Inside a toy submarine's dry hull, one frame must guide two AA cells, hold their front contacts and carry a circuit board. Millimetres; x aft from the bow collar, z up from the hull axis.

The cells, up to 14.5 across, lie at y ±7.35, z -4, with their front ends at x 9.2. They come in from aft, and springs push each forward with up to 6.2 N. The hull supports them from below. Each contact is a bronze strip 5 wide and 0.3 thick: flat on z 3.6, held by a 1.7 x 4.5 screw at x 2.7, then bent down 75° at x 6.4 and 15° more to an upright foot against the cell.

The board, 56.4 x 26 from x 10 aft, has its underside at z 6.5 and the same screws at (21.5, 0) and (59, 0). The hull half below offers ledges at z 0 with holes 1.2 across and 1.8 deep at x 23 and 48, y ±15.9. The hull's bore has a radius of 18.1, or 15.9 ahead of x 5.2, and narrows from x 0 to 11.9 at x -2.4. Along the seam at z 0 the upper half's rim stands in to y ±17.2, and the hull's screw bosses to y ±14.7 at x 10.5, 34.5 and 58.5. Aft of x 62.6 a plug's sleeve narrows the bore to 15.9; its end wall, with an opening for the cells, stands at x 66.7. The bow plug's lower boss, 3.5 across at z -16.2, ends at x 1.7. We build 100,000 a year.

One ABS moulding does all three jobs. Two joined arches, about 1 mm thick with bores of 15 mm, cover the cells from above. The hull supports them from below, so the arches can stay open there and the mould's core simply draws out.

In front a wall 1.6 to 1.8 mm thick stops the cells. A shelf at z 3.6 carries the contacts, whose strips pass down through slots. A narrow sloping rib lies behind each strip, so the cell's push goes into the wall and not into the bend. The screw bosses run into the same wall and brace it, and are cored out where they meet it. Kerbs 5.25 mm apart keep each 5 mm strip straight under its single screw. A leg under the shelf reaches to within 0.2 mm of the bow plug's boss, and keeps the wall from tipping under a hard push on the cells. The push acts 4 mm below the ears and the leg bears 15 mm below them, so the leg takes at most about a quarter of it, and nothing until the gap has closed; the ears take the rest.

Four ears with pegs locate the frame on the ledges, where it is bonded. Two posts hold the board's screws, and four thinner ones support its edges.

CAD program (CadQuery, mm):

```python
"""Cell holder. A double arch over the cells, with the terminals' shelf in front and the circuit board's posts on top."""

import math
import cadquery as cq

WALL = 1.2
CORNER_R, ROOT_R = 0.6, 0.4  # inside corners: between walls, and at the roots of ribs and bosses
SHUT_OFF = 3.5  # degrees from the pull, of the edges along which a mould's halves shut on each other
SIDES = (-1, 1)
DIVE_X = 38
INNER_X = (1.7, 67.9)
SPIGOT_BORE_R = 15.9
BULKHEAD_X = (62.6, 72.2)
CELL_Y = 7.35
CELL_Z = -4
CELL_BAY_R = 7.5
CELL_LENGTH = 50.3
CELL_X = 9.2  # brings the centre of gravity under the centre of buoyancy
HOLDER_EARS = [(x, side * 15.9) for x in (23, 48) for side in SIDES]
SHELF_Z, SHELF_HALF, STOP_WALL_X, TERMINAL_SCREW_X = 3.6, 10.9, CELL_X - 3.8, CELL_X - 6.5
STRIP = 0.3
LEAF_WIDTH = 5
TERMINAL_BENDS = (-75, -15)
TERMINAL_TAIL = 4
RAMP_HALF, RAMP_Z, RAMP_TOP = 0.9, -3.1, 2  # the rib behind each terminal, and the heights between which it slopes
LOWER_BOARD_Z = 6.5
LOWER_BOARD_HOLES = [(21.5, 0), (59, 0)]
SMALL_PILOT = 1.35


def plan(x0, x1, half, z):
    """A rectangle at height z."""
    return cq.Workplane("XY", origin=((x0 + x1) / 2, 0, z)).rect(x1 - x0, 2 * half)


def loft(*sections):
    """A ruled solid through the sections."""
    return cq.Workplane(obj=cq.Solid.makeLoft([section.val() for section in sections], True))


def cones(points, bottom_r, top_r, height, z):
    """Upright cones whose tops lie at height z."""
    cone = cq.Solid.makeCone(bottom_r, top_r, height, cq.Vector(0, 0, -height))
    return cq.Workplane("XY", origin=(0, 0, z)).pushPoints(points).eachpoint(lambda place: cone.moved(place), True)


def roots(points, reach, low, high):
    """Picks the edges around the points, between two heights."""
    def picked(e):
        c = e.Center()
        return low < c.z < high and any(math.hypot(c.x - x, c.y - y) < reach for x, y in points)

    return picked


def lean(height):
    """How far a shut-off steps aside over that height."""
    return height * math.tan(math.radians(SHUT_OFF))


def ramp_flanks(side):
    """The wedge that a terminal's ramp lies in; its flanks lean, and the mould's halves shut on each other along them."""
    points = [(side * CELL_Y + way * (RAMP_HALF + lean(z - RAMP_Z)), z) for way, z in ((-1, CELL_Z - 4), (1, CELL_Z - 4), (1, LOWER_BOARD_Z), (-1, LOWER_BOARD_Z))]
    return cq.Workplane("YZ").polyline(points).close().extrude(CELL_X)


def holder_front():
    """The terminals' shelf and the wall that stops the cells."""
    def boss(y, r, z):
        nose, corner = TERMINAL_SCREW_X - r, r - 0.3
        return (
            cq.Workplane("XY", origin=(0, 0, z))
            .moveTo(front, y + r)
            .lineTo(nose + corner, y + r)
            .tangentArcPoint((-corner, -corner))
            .lineTo(nose, y - r + corner)
            .tangentArcPoint((corner, -corner))
            .lineTo(front, y - r)
            .close()
        )

    def inside_corner(e):
        c = e.Center()
        on_wall = front - 0.7 < c.x < front - 0.4
        under_shelf = abs(c.z - under) < 0.01 and -1 < c.x < front + 0.6
        return abs(c.y) < SHELF_HALF - 0.4 and c.z > foot + 1 and (on_wall or under_shelf)

    def ramp_root(e):
        c = e.Center()
        return front + 1 < c.x < front + 1.3 and abs(c.y) < SHELF_HALF - 0.9 and foot + 1 < c.z < RAMP_TOP - 1

    front, under, leaf, foot = STOP_WALL_X, SHELF_Z - WALL, CELL_X - STRIP - 0.02, CELL_Z - 3
    ramp = [(front, RAMP_TOP), (leaf - (RAMP_TOP - RAMP_Z) / math.tan(math.radians(-TERMINAL_BENDS[0])), RAMP_TOP), (leaf, RAMP_Z), (leaf - 0.03, CELL_Z - 1.8), (front, foot + 0.4)]
    ramps = cq.Workplane("XZ").polyline(ramp).close().extrude(SHELF_HALF, both=True)

    wall = loft(plan(front - 0.5, front + 1.1, SHELF_HALF - 0.2, foot), plan(front - 0.6, front + WALL, SHELF_HALF, under))
    wall = wall.union(plan(TERMINAL_SCREW_X - TERMINAL_TAIL, front + WALL, SHELF_HALF, under).extrude(WALL))
    wall = wall.union(loft(plan(INNER_X[0] + 0.2, front + 1, 0.6, 0.3 - SPIGOT_BORE_R), plan(INNER_X[0], front + 1.1, 0.8, under)))  # its leg, which bears on the bow plug's lower boss under a hard push
    for side in SIDES:  # the screws' bosses run into the wall, and brace it
        wall = wall.union(loft(boss(side * CELL_Y, 1.7, SHELF_Z - 5), boss(side * CELL_Y, 1.8, under)))
    wall = wall.edges().filter(inside_corner).fillet(CORNER_R)
    for side in SIDES:
        wall = wall.union(ramps.intersect(ramp_flanks(side)))
    return wall.edges().filter(ramp_root).fillet(ROOT_R)


front, rear, edge = STOP_WALL_X, BULKHEAD_X[0], 13.2
length = rear - front - 0.5

# the double arch
holder = (
    cq.Workplane("YZ", origin=(front + 0.5, 0, 0))
    .moveTo(CELL_Y, CELL_Z)
    .circle(CELL_BAY_R + 0.98)
    .extrude(length)
    .mirror("XZ", union=True)
    .union(cq.Workplane("YZ", origin=(front + 0.5, 0, 0)).moveTo(0, 1.7).rect(6, 1.2).extrude(length))
    .intersect(cq.Workplane("YZ", origin=(front + 0.5, 0, 0)).moveTo(0, 5).rect(2 * edge, 10).extrude(length))
)
holder = holder.edges("|X").filter(lambda e: abs(e.Center().y) < 3 and e.Center().z > 2).fillet(WALL)

# ears
holder = holder.union(
    cq.Workplane("XY")
    .pushPoints([(x, math.copysign(14.7, y)) for x, y in HOLDER_EARS])
    .box(4, 4.4, 1.1, centered=(True, True, False))
)
holder = (
    holder.edges()
    .filter(lambda e: abs(abs(e.Center().y) - edge) < 0.01 and 0.1 < e.Center().z < 1.2 and 20 < e.Center().x < 51)
    .fillet(CORNER_R)
)
holder = holder.union(cones(HOLDER_EARS, 0.5, 0.55, 1.4, 0))

# the board's posts
holder = holder.union(cones(LOWER_BOARD_HOLES, 1.9, 1.8, LOWER_BOARD_Z - 1.2, LOWER_BOARD_Z))
holder = holder.edges().filter(roots(LOWER_BOARD_HOLES, 2, 2.2, 3)).fillet(ROOT_R)
rests = [(x, side * 11.5) for x in (23, 60) for side in SIDES]  # rests under the board's edges
holder = holder.union(cones(rests, 0.8, 0.7, 4, LOWER_BOARD_Z))
holder = holder.edges().filter(roots(rests, 1, 2.7, 4)).fillet(ROOT_R)

# the cells' bays
for side in SIDES:
    holder = holder.cut(
        cq.Workplane("YZ", origin=(DIVE_X, 0, 0))
        .moveTo(side * CELL_Y, CELL_Z)
        .circle(CELL_BAY_R - 0.01)
        .extrude(CELL_LENGTH, both=True)
    )
holder = holder.cut(cq.Workplane("XY", origin=(DIVE_X, 0, 1.1 - 2)).box(2 * CELL_LENGTH, 6, 4))
holder = holder.cut(  # the terminals pass through here
    cq.Workplane("XY").pushPoints([(front + 1, side * CELL_Y) for side in SIDES]).box(7, LEAF_WIDTH + 1, 12)
)

holder = holder.union(holder_front())
holder = (  # under the web, where it meets the stop wall
    holder.edges()
    .filter(lambda e: front + 1.1 < e.Center().x < front + 1.3 and abs(e.Center().y) < CELL_Y / 2 and 1 < e.Center().z < 2)
    .fillet(ROOT_R)
)

holder = holder.union(  # kerbs keep each terminal straight
    cq.Workplane("XY", origin=(0, 0, SHELF_Z))
    .pushPoints([(TERMINAL_SCREW_X, side * CELL_Y + way * (LEAF_WIDTH + 1.15) / 2) for side in SIDES for way in SIDES])
    .box(5, 0.9, 0.6, centered=(True, True, False))
)
holder = holder.cut(cones([(TERMINAL_SCREW_X, side * CELL_Y) for side in SIDES], SMALL_PILOT / 2 - 0.025, SMALL_PILOT / 2 + 0.025, 5, SHELF_Z))
holder = holder.cut(cones([(front - 0.3, y) for y in (-CELL_Y, 0, CELL_Y)], 0.6, 0.7, 3.8, SHELF_Z))  # cored out where the bosses and the leg meet the wall
holder = holder.cut(cones(LOWER_BOARD_HOLES, SMALL_PILOT / 2 - 0.025, SMALL_PILOT / 2 + 0.025, 4.2, LOWER_BOARD_Z))

result = holder
```
